An autoclave's vessel hangs from this plate, which also carries the lid's lock and hinge. Datum: chamber axis, top face; x right, y rear; angles anticlockwise from the right.

- Joined round a stainless gutter wall, 345 mm outside.
- Posts beneath: M6 at x = ±193, y = -198, -178, 186, 206.
- Six pin guides on top, every 60° from 0°: M6 at r = 193, 16 to either side. Each lifts with 1.4 kN.
- Each pin's 8 mm roller travels from r = 183 to 200.3 and needs side support here.
- A cam ring, 418 mm outside, turns below z = -7, on bushes held by M6 at r = 217.2, at 30, 150, 245 and 295°.
- Lock solenoid: M12 × 1, r = 198, 30°.
- M3 at (216.1, -65.4), (212.6, -82); M4 at (228, 100).
- Hinge against y = 219: M6 at x = ±52, z = -32, -50; up to 36 N·m. Its 5 mm spring legs reach 6 mm inside, at x = -56 and 7, z = -17.
- Rear panel: M4 at x = ±88, z = -40.
- A recess in the front panel reaches y = -200 within x = ±74.
- 1,500 yearly.

I cut the plate from 6 mm 304, which welds to the stainless gutter wall. Six millimetres gives an M6 screw a full diameter of thread. That matters under the guides, where the ring turns 1 mm below and leaves no room for nuts.

Six radial slots, 8.3 mm wide, hold the 8 mm rollers sideways, so the side force goes into the plate and doesn't cock the pins. Each slot runs 0.65 mm past the roller at both ends, so it never acts as the lock's stop. Between slots and centre hole 5.6 mm of metal remains.

For the hinge, the rear edge is bent down as a tab 200 mm wide and 62 mm deep. The bend's inner radius of 6.5 mm clears the cam ring's rim by only 0.46 mm, and at 7.8 mm the two would touch, so it mustn't be bent wider. Two 12 mm notches through the bend let the spring legs in. The remaining 176 mm has 176 × 6² / 6 = 1,056 mm³, so 36 N·m gives 34 MPa. Gaps of 8 mm beside the tab keep the bend from tearing the plate. The front edge steps back 10 mm to clear the panel's recess.

CAD program (CadQuery, mm):

```python
"""Carrier plate."""

import math
import cadquery as cq

DEPTH = 436
FRONT = -216
REAR = FRONT + DEPTH
SHEET = 1
POST_X = 178
POST_YS = (-188, 196)
POST_BOLT_X, POST_BOLT_PITCH = POST_X + 15, 20
SLOT_W = 142
PLATE_Z, PLATE_T = 910, 6
PLATE_X, PLATE_Y, PLATE_TAB_W, PLATE_TAB_Z = (-214, 240), (-206, 214), 200, 848
GUTTER_R = 170.5
GUTTER_T = 2
PIN_ANGLES = range(0, 360, 60)
ROLLER_D = 8
CAM_R, CAM_SLOT = 183, ROLLER_D + 0.3
SWING = 12
CAM_RISE = CAM_R * math.tan(math.radians(2 * SWING))
PIN_STROKE = math.hypot(CAM_R, CAM_RISE) - CAM_R
RING_OUT = 209
GUIDE_R = 175
GUIDE_SCREWS = [(18, -16), (18, 16)]
BUSH_ANGLES = (30, 150, 245, 295)
BUSH_D = 16
BUSH_R = RING_OUT + BUSH_D / 2 + 0.2
BOLT_R = 198
BOLT_ANGLE = 30
TRIP_R = 221
TRIP_W = 10
SWITCH_HOLES = [(4, -14), (4, -31)]
SPRING_XS = (-56, 7)
HINGE_BOLTS = [(x, z) for x in (-52, 52) for z in (860, 878)]
TAB_SCREWS = [(-88, 870), (88, 870)]
PLATE_EARTH = (228, 100)


def turned(angle, x, y):
    """A place at (x, y), swung about the z axis by angle."""
    return cq.Location((0, 0, 0), (0, 0, 1), angle) * cq.Location((x, y, 0))


def spot(place, x=0, y=0):
    """Where a point of a piece lies once the piece is in its place."""
    return (place * cq.Location((x, y, 0))).toTuple()[0][:2]


POST_FEET = [(s * POST_BOLT_X, y) for s in (-1, 1) for y in POST_YS]
POST_BOLTS = [(x, y + s * POST_BOLT_PITCH / 2) for x, y in POST_FEET for s in (-1, 1)]
GUIDES = [turned(a, GUIDE_R, 0) for a in PIN_ANGLES]
BUSHES = [turned(a, BUSH_R, 0) for a in BUSH_ANGLES]
SOLENOID = turned(BOLT_ANGLE, BOLT_R, 0)
LEVER_SWITCH = turned(-SWING, TRIP_R, -TRIP_W / 2)

PLATE_TAPS = [spot(guide, *screw) for guide in GUIDES for screw in GUIDE_SCREWS] + [spot(bush) for bush in BUSHES]

bend = 6.5  # inner radius
tab, start = REAR - SHEET, REAR - SHEET - PLATE_T - bend
(left, right), (front, rear), notch, relief = PLATE_X, PLATE_Y, SLOT_W / 2 + 12, PLATE_TAB_W / 2 + 8

flange = (
    cq.Workplane("YZ")
    .moveTo(tab, PLATE_TAB_Z - PLATE_Z)
    .lineTo(tab, -PLATE_T - bend)
    .tangentArcPoint((start, 0), relative=False)
    .lineTo(start - 5, 0)
    .lineTo(start - 5, -PLATE_T)
    .lineTo(start, -PLATE_T)
    .tangentArcPoint((tab - PLATE_T, -PLATE_T - bend), relative=False)
    .lineTo(tab - PLATE_T, PLATE_TAB_Z - PLATE_Z)
    .close()
    .extrude(PLATE_TAB_W / 2, both=True)
)

plate = (
    cq.Workplane("XY")
    .polyline([(left, rear), (left, front), (-notch, front), (-notch, front + 10), (notch, front + 10), (notch, front),
               (right, front), (right, rear), (relief, rear), (relief, start - 3), (-relief, start - 3), (-relief, rear)])
    .close()
    .extrude(-PLATE_T)
    .edges("|Z exc (<X or >X)")
    .fillet(3)
    .edges("|Z and (<X or >X)")
    .fillet(6)
    .union(flange)
    # the balance springs' legs reach in here
    .pushPoints([(x, (start - 4 + tab) / 2) for x in SPRING_XS])
    .rect(12, tab - start + 4)
    .cutBlind(-22)
    .pushPoints([(0, 0)])
    .circle(GUTTER_R + GUTTER_T + 0.2)
    .cutBlind(-PLATE_T)
    .polarArray(CAM_R + PIN_STROKE / 2, 0, 360, len(PIN_ANGLES))
    .slot2D(PIN_STROKE + 1 + CAM_SLOT, CAM_SLOT)
    .cutBlind(-PLATE_T)
    .pushPoints(PLATE_TAPS + POST_BOLTS)
    .circle(6 / 2)
    .cutBlind(-PLATE_T)
    .pushPoints([spot(SOLENOID)])
    .circle(12 / 2)
    .cutBlind(-PLATE_T)
    .pushPoints([PLATE_EARTH])
    .circle(4 / 2)
    .cutBlind(-PLATE_T)
    .pushPoints([spot(LEVER_SWITCH, x, y) for x, y in SWITCH_HOLES])
    .circle(3 / 2)
    .cutBlind(-PLATE_T)
    .copyWorkplane(cq.Workplane("XZ", origin=(0, tab, 0)))
    .pushPoints([(x, z - PLATE_Z) for x, z in HINGE_BOLTS])
    .circle(6 / 2)
    .cutBlind(PLATE_T)
    .pushPoints([(x, z - PLATE_Z) for x, z in TAB_SCREWS])
    .circle(4 / 2)
    .cutBlind(PLATE_T)
)

result = plate
```
